Four of these hold the deck of a robot's body, with its lamp tower, above the base plate: 400 a year. They stand on a rectangle of 470 mm across by 340 mm fore and aft. The base plate's top and the deck's underside are 254 mm apart. Both plates are 4 mm thick, with an M5 clearance hole on each post's axis. An upright side plate is screwed to the outer face of the two posts on each side, 10 mm from their axes, with M5 screws 34 and 214 mm above the base plate. A push of 140 N on the tower, 816 mm above the deck, is the worst load. The air is dry and warm from the lamp ballasts.

Fore and aft, the push tips the deck with 140 × 0.816 = 114 N m. Over 340 mm, shared by two posts, that is 168 N in each at the deck and, with the longer lever, some 220 N at the base plate, which one M5 screw in each end holds easily. Sideways the posts bend instead: 35 N each over half of 254 mm is 4,400 N mm, or 3.3 MPa in a 20 mm square of 6061. The square is set by the joints, then. It gives the plates a broad seat and puts a flat face 10 mm from the axis for the side plate.

Square bar needs only sawing to 254 mm, drilling and tapping. The ends are tapped 14 mm deep, for 16 mm screws through 4 mm plates. The two cross holes are tapped right through, so the same post fits any corner, whichever way its side plate lies. They lie well clear of the end threads.

The model, in CadQuery:

```python
"""Post."""

import math
import cadquery as cq

DECK_Z = 684
PLATE = 4
TOP_Z = 406
LOAD_BAR_H = 12
ADAPTER_Z = TOP_Z + PLATE + LOAD_BAR_H
ADAPTER_TOP = ADAPTER_Z + PLATE
POST_W = 20
POST_L = DECK_Z - PLATE - ADAPTER_TOP
SIDE_PLATE_ROWS = (460, 640)
PITCH = {3: 0.5, 4: 0.7, 5: 0.8, 6: 1, 8: 1.25}


def tan(degrees):
    return math.tan(math.radians(degrees))


def tapped(m, deep):
    """Blind, with the drill's point."""
    r = (m - PITCH[m]) / 2
    drill_deep = deep + 3 * PITCH[m]
    return (
        cq.Workplane("XZ")
        .polyline([
            (0, 0),
            (m / 2, 0),
            (m / 2, -deep),
            (r, -deep),
            (r, -drill_deep),
            (0, -drill_deep - r / tan(59)),
        ])
        .close()
        .revolve(360, (0, 0), (0, 1))
    )


POST_CROSS = [(0, z - ADAPTER_TOP) for z in SIDE_PLATE_ROWS]

end_hole = tapped(5, 14)
cross_holes = cq.Workplane("YZ").pushPoints(POST_CROSS).circle(5 / 2).extrude(POST_W, both=True)

post = (
    cq.Workplane("XY")
    .box(POST_W, POST_W, POST_L, centered=(True, True, False))
    .cut(end_hole.rotate((0, 0, 0), (1, 0, 0), 180))
    .cut(end_hole.translate((0, 0, POST_L)))
    .cut(cross_holes)
)

result = post
```
